At the front of a welding line's frame, this strut ties a deck rail to the end beam below it, directly under a railing post. Measured from the floor and from the frame's front face, the beam is 75 mm square with its top at 1,530 mm and its depth from 0 to 75 mm; the rail is 100 mm square with its underside at 1,750 mm and its depth from 0 to 100 mm; the railing post above is 100 mm square, and all three are welded mild-steel tube. A fitter with a wire spool, 120 kg in all, climbs a ladder hung on the rail close by, so up to 1.2 kN comes down through the strut, indoors among welding dust; two are needed a year.

The gap between beam and rail is 1,750 − 1,530 = 220 mm, and that is the strut's length. Its section is 75 x 75 mm. That matches the beam's depth, so the strut does not overhang the beam. The beam's edges are rounded to 6.4 mm, so the strut's front and back walls stand over a groove, open 0.9 mm at their inside and 6.4 mm at their outside, which the weld must fill; the rail's front edge leaves the same groove at the top.

Strength does not decide the wall. At 3.2 mm the section has about 890 mm², so 1.2 kN gives 1.3 N/mm². The wall is there to take a weld all round without burning through.

Mild steel S235 tube, sawn square at both ends, needs no tooling and welds straight to its neighbours. The strut is sawn from the same 75 x 75 x 3.2 mm tube as the beam. A section of 100 x 75 mm would line up with the railing post above, but it is not a usual stock size, and two struts a year do not justify a special one. At 75 mm, the strut's left and right sides each stand 12.5 mm inside the railing post's, which does no harm, as the rail lies between them. Both ends are closed by welding, so a 6 mm vent, 25 mm from one end, lets hot air out while the last seam is made.

CAD program (build123d, mm):

```python
"""Gate strut. The origin is the middle of its lower end, on the beam's top, 37.5 behind the frame's front face; z points up, and the vented side, -y, faces the back."""

from build123d import *

TUBE = 100
TUBE_WALL = 3.2
VENT_D = 6
VENT_AT = 25
END_BEAM_TOP = 1530
DECK = 1850
END_BEAM = 75
Y = Vector(0, 1, 0)
UP = (Align.CENTER, Align.CENTER, Align.MIN)


def studs(d, length, along, points, mode=Mode.ADD):
    """Cylinders that start at the points."""
    with Locations(*[Plane(origin=p, z_dir=along) for p in points]):
        Cylinder(d / 2, length, align=UP, mode=mode)


def drill(d, depth, along, points):
    studs(d, depth, along, points, Mode.SUBTRACT)


length = DECK - TUBE - END_BEAM_TOP
w = END_BEAM  # sawn from the beam's own tube
h = END_BEAM
wall = TUBE_WALL
holes = ()

with BuildPart() as tube:
    with BuildSketch():
        RectangleRounded(w, h, 2 * wall)
        RectangleRounded(w - 2 * wall, h - 2 * wall, wall, mode=Mode.SUBTRACT)
    extrude(amount=length)
    drill(VENT_D, wall, Y, [(0, -h / 2, VENT_AT)])
    for d, along, points in holes:
        drill(d, wall, along, points)

result = tube.part
```
